An assembly station's frame has a long rail on each side, and this part carries that rail on beside the first metre of conveyor. It steadies a control post and carries cables.

- Starts flush against the end of a 45 x 45 mm slotted rail (10 mm slots, M8 nuts) and ends 1,030 mm further on.
- Measured from that start, M8 screws from the conveyor's legs meet its inner side at 22.5, 962.5 and 1,007.5 mm, at mid-height.
- At 660 mm, a 45 mm square arm butts against its outer side. The arm's end screw has an M8 button head that must be held and tightened with a 5 mm key from the opposite side.
- The post stands on its own foot and may go on either side of the line.
- Two 5 mm cables run along the underside, protected from knocks.
- Dry indoor hall; 48 a year.

The rail continues a 45 mm slotted profile, so I use the same section. Its slots then take the leg screws at all three places without a drilled hole, and the lower slot, 10.2 mm wide at the mouth and 20.2 mm inside, hides two 5 mm cables side by side. That slot faces down and its mouth would let either cable drop out, so 40 mm pieces of the profile's plastic slot cover, pressed in every 200 mm or so once the cables are laid, hold them up. Behind its lips the slot is 8 mm deep, so the cables leave 3 mm for the covers' barbs.

The piece is anodised 6063 profile, sawn to 1,030 mm. The only machining is one 6.8 mm cross hole at 660 mm, drilled in a jig. The arm's button head slides into the outer slot, and a 5 mm key reaches it through that hole from the inner side. Because the hole goes right through at mid-height, the same rail serves left and right, and the post can move across later. The ends stay plain, since nothing screws into them.

CAD program (CadQuery, mm):

```python
"""Line rail. z runs along it from its start, y runs level across the line, and x points down."""

import cadquery as cq

GRID, HALF = 45, 22.5
SLOT, LIP, CAVITY, CAVITY_WALL, SLOT_DEPTH = 10.2, 4.5, 20.2, 5.5, 12.5
CORE = 6.8
PROFILE_WALL = 2.2
PROFILE_R = 3
LEG_XS = (-455, 470, 1455)
LINE_END = 1500
LINE_RAIL_L = LINE_END - LEG_XS[1]
STAND_X = 1130


def t_slot(depth, length):
    """Slot 10 in a face at y = HALF, cut toward -y."""
    side = [(SLOT / 2, 0), (SLOT / 2, -LIP), (CAVITY / 2, -LIP), (CAVITY / 2, -LIP - CAVITY_WALL), (CAVITY / 2 - depth + LIP + CAVITY_WALL, -depth)]
    points = [(-x, y) for x, y in side] + side[::-1]
    return cq.Workplane("XY", origin=(0, HALF, 0)).polyline(points).close().extrude(length)


def profile(length):
    """Profile 45 x 45."""
    void = HALF - CAVITY / 2 - 2 * PROFILE_WALL
    pitch = 2 * (HALF - PROFILE_WALL) - void
    body = cq.Workplane("XY").rect(GRID, GRID).extrude(length).edges("|Z").fillet(PROFILE_R)
    slot = t_slot(SLOT_DEPTH, length)
    for angle in (0, 90, 180, 270):
        body = body.cut(slot.rotate((0, 0, 0), (0, 0, 1), angle))
    voids = cq.Workplane("XY").rarray(pitch, pitch, 2, 2).rect(void, void).extrude(length)
    core = cq.Workplane("XY").circle(CORE / 2).extrude(length)
    return body.cut(voids).cut(core)


def key_hole(x, z):
    """Hole across a profile, at (x, z), through which a key reaches a connector screw."""
    return cq.Workplane("XZ", origin=(x, HALF, z)).circle(CORE / 2).extrude(GRID)


rail = profile(LINE_RAIL_L)  # slot cover, pressed into the slot on +x at assembly, holds the cables up
rail = rail.cut(key_hole(0, STAND_X - LEG_XS[1]))  # the control stand fits on either side

result = rail
```
